Inside a small sensor housing, one internal member has to hold the shell together and carry a circuit board. 60 a year, indoors.

Origin: the middle of the housing's width and height.
- Top and bottom plates face each other 66 mm apart, each with three M4 screws at 0 and ±43 mm across.
- The bent side walls are 107 mm apart inside, with one M4 screw each at mid-height.
- Board: 84 x 50 mm, on 3 mm spacers, with M3 screws at ±36 and ±19 mm. Its plugs sit at 22 mm across, 14 mm down, and at -22 mm across, 14 mm up.
- Wires come from behind the member and must reach both plugs past the board's edges.
- Load: the shell's own weight, under 1 kg, and knocks.

Eight screws from four sides and four from the front all want thread in one piece, so I make it a thick plate and not a bent sheet. It is 107 x 66 mm, filling the housing, and also sets the distance between the plates.

Thickness comes from the edge threads: 10 mm leaves 3 mm either side of an M4. 6061-T6 aluminium taps cleanly and adds little weight. The outline is laser-cut, and the rest is drilling and tapping: M4 holes 14 mm deep with 11 mm of thread in the edges, and four M3 right through for the board.

Two notches, 16 mm wide and 12 mm deep, are cut at the edge nearest each plug, one below and one above. Each wire then goes round the board by the shortest way, and no notch meets a screw.

The model, in FreeCAD:

```python
"""Cell web."""

import FreeCAD as App
import Part
from FreeCAD import Vector

SIDES = (-1, 1)
TAP_DRILL = {3: 2.5, 4: 3.3, 5: 4.2, 6: 5, 8: 6.8, 10: 8.5, 12: 10.2}


def corners(x, y):
    return [(i * x, j * y) for i in SIDES for j in SIDES]


CELL_Z = 330
CELL_TOP = 406
CELL_PLATE_T = 5
COVER_HALF = 57
COVER_T = 2
CELL_INSIDE = CELL_TOP - CELL_Z - 2 * CELL_PLATE_T
BACK_T = 1.5
WEB_T = 10
WEB_SCREWS = (-43, 0, 43)
WEB_WINDOW = 24
WEB_HALF = COVER_HALF - COVER_T - BACK_T
AMP_HOLES = corners(36, 19)
AMP_PLUGS = {"J1": (22, -14, 5), "J2": (-22, 14, 4)}  # x, y, ways


def through(points, t, d):
    """Bores through a plate of thickness t."""
    return [Part.makeCylinder(d / 2, t, Vector(x, y, 0)) for x, y in points]


def tapped(at, along, d, depth, tap):
    """A blind tapped hole; the thread is drawn at its major diameter, and the hole ends in the drill's point."""
    r, core = d / 2, TAP_DRILL[d] / 2
    points = [(0, 0), (r, 0), (r, tap), (core, tap), (core, depth), (0, depth + 0.6 * core), (0, 0)]
    profile = Part.Face(Part.makePolygon([Vector(x, 0, z) for x, z in points]))
    tool = profile.revolve(Vector(0, 0, 0), Vector(0, 0, 1), 360)
    tool.Placement = App.Placement(Vector(*at), App.Rotation(Vector(0, 0, 1), Vector(*along)))
    return tool


WEB_BORES = [
    *[tapped((x, s * CELL_INSIDE / 2, WEB_T / 2), (0, -s, 0), 4, 14, 11) for x in WEB_SCREWS for s in SIDES],
    *[tapped((s * WEB_HALF, 0, WEB_T / 2), (-s, 0, 0), 4, 14, 11) for s in SIDES],
    *through(AMP_HOLES, WEB_T, 3),
]
WEB_NOTCHES = [(x, y / abs(y)) for x, y, _ in AMP_PLUGS.values()]  # wires pass the board's edges here


def cell_web_blank():
    blank = Part.makeBox(2 * WEB_HALF, CELL_INSIDE, WEB_T, Vector(-WEB_HALF, -CELL_INSIDE / 2, 0))
    for x, side in WEB_NOTCHES:
        corner = Vector(x - 16 / 2, side * CELL_INSIDE / 2 - WEB_WINDOW / 2, 0)
        notch = Part.makeBox(16, WEB_WINDOW, WEB_T, corner)
        notch = notch.makeFillet(4, [e for e in notch.Edges if e.BoundBox.ZLength > WEB_T / 2])
        blank = blank.cut(notch)
    return blank


result = cell_web_blank()
for bore in WEB_BORES:
    result = result.cut(bore)

Part.show(result)
```
